- A removable rear wall for an oven case; technicians take it off to reach heaters and cut-outs.
- Datum: underside of the case, at its rear plane.
- The cover around it is 327.6 mm wide inside. Its ceiling is at 360.8 mm, with inside corner radii of 14.8 mm.
- The cover has two 4.8 mm holes in each side, 9 mm ahead of the rear plane, at heights of 80 and 300 mm, for 4.2 mm tapping screws.
- The oven runs on 120 V mains. The cover is earthed, and the same screws must earth the panel, on spots free of paint.
- Below, the base turns up a lip in the same rear plane, 30 mm high.
- Insulation starts 27.5 mm ahead of the rear plane.
- No load but handling. Dry indoor air, slightly warm.
- Yearly need: 600.

A flat sheet would have nothing for the side screws to bite on. The panel is therefore a shallow U of 1.2 mm steel DC01, laser cut, folded and powder coated. Its two side flanges run 16 mm forward, well short of the insulation, and carry 3.2 mm pilot holes for the tapping screws. These holes, and a spot round each on the flange's outside, are masked before coating, and so must be the cover's inside round its own holes. The screws then clamp bare steel on bare steel and earth the panel.

It is 327 mm wide, which leaves 0.3 mm on each side for the coating and the bends. It starts 0.5 mm above the base lip.

The flanges stop at 346 mm, where the cover's corner begins to curve. Above that only a flat tongue goes on, to 360.5 mm, with 13 mm corner radii. It fills the arch with 0.3 mm under the ceiling and needs no curved flange. The tongue is 322.2 mm wide, so a gap of 2.7 mm remains at each side where the curve begins.

The model, in FreeCAD:

```python
"""Back panel."""

import FreeCAD as App
import Part
from FreeCAD import Vector

WIDTH = 330
DEPTH = 400
HEIGHT = 362
CORNER_R = 16
SHEET = 1.2
BASE_RIM = 30
INNER_X = WIDTH / 2 - SHEET - 0.3  # base and back panel, with room for coat and bends
BACK_SCREWS = [(DEPTH - 9, z) for z in (80, 300)]

FLANGE = 16
BOTTOM = BASE_RIM + 0.5
TOP = HEIGHT - CORNER_R


def block(half, back, radius):
    """Upright block from the flange tips to y = back, with its two back edges rounded."""
    box = Part.makeBox(2 * half, FLANGE + back, TOP - BOTTOM, Vector(-half, -FLANGE, BOTTOM))
    edges = [e for e in box.Edges
             if abs(e.CenterOfMass.y - back) < 0.01 and abs(e.CenterOfMass.x) > 1]
    return box.makeFillet(radius, edges)


# Folded sheet; the inside radius is one thickness
panel = block(INNER_X, 0, 2 * SHEET).cut(block(INNER_X - SHEET, -SHEET, SHEET))

# Tongue above the flanges, with rounded top corners
tongue_x = INNER_X - 2 * SHEET
tongue_h = CORNER_R - 1.5
tongue = Part.makeBox(2 * tongue_x, SHEET, tongue_h, Vector(-tongue_x, -SHEET, TOP))
corners = [e for e in tongue.Edges
           if abs(e.CenterOfMass.z - TOP - tongue_h) < 0.01 and abs(e.CenterOfMass.x) > 1]
tongue = tongue.makeFillet(CORNER_R - 3, corners)
panel = panel.fuse(tongue).removeSplitter()

# Screw holes through both flanges
for y, z in BACK_SCREWS:
    start = Vector(-INNER_X - 1, y - DEPTH, z)
    panel = panel.cut(Part.makeCylinder(1.6, 2 * INNER_X + 2, start, Vector(1, 0, 0)))

result = panel
Part.show(result)
```
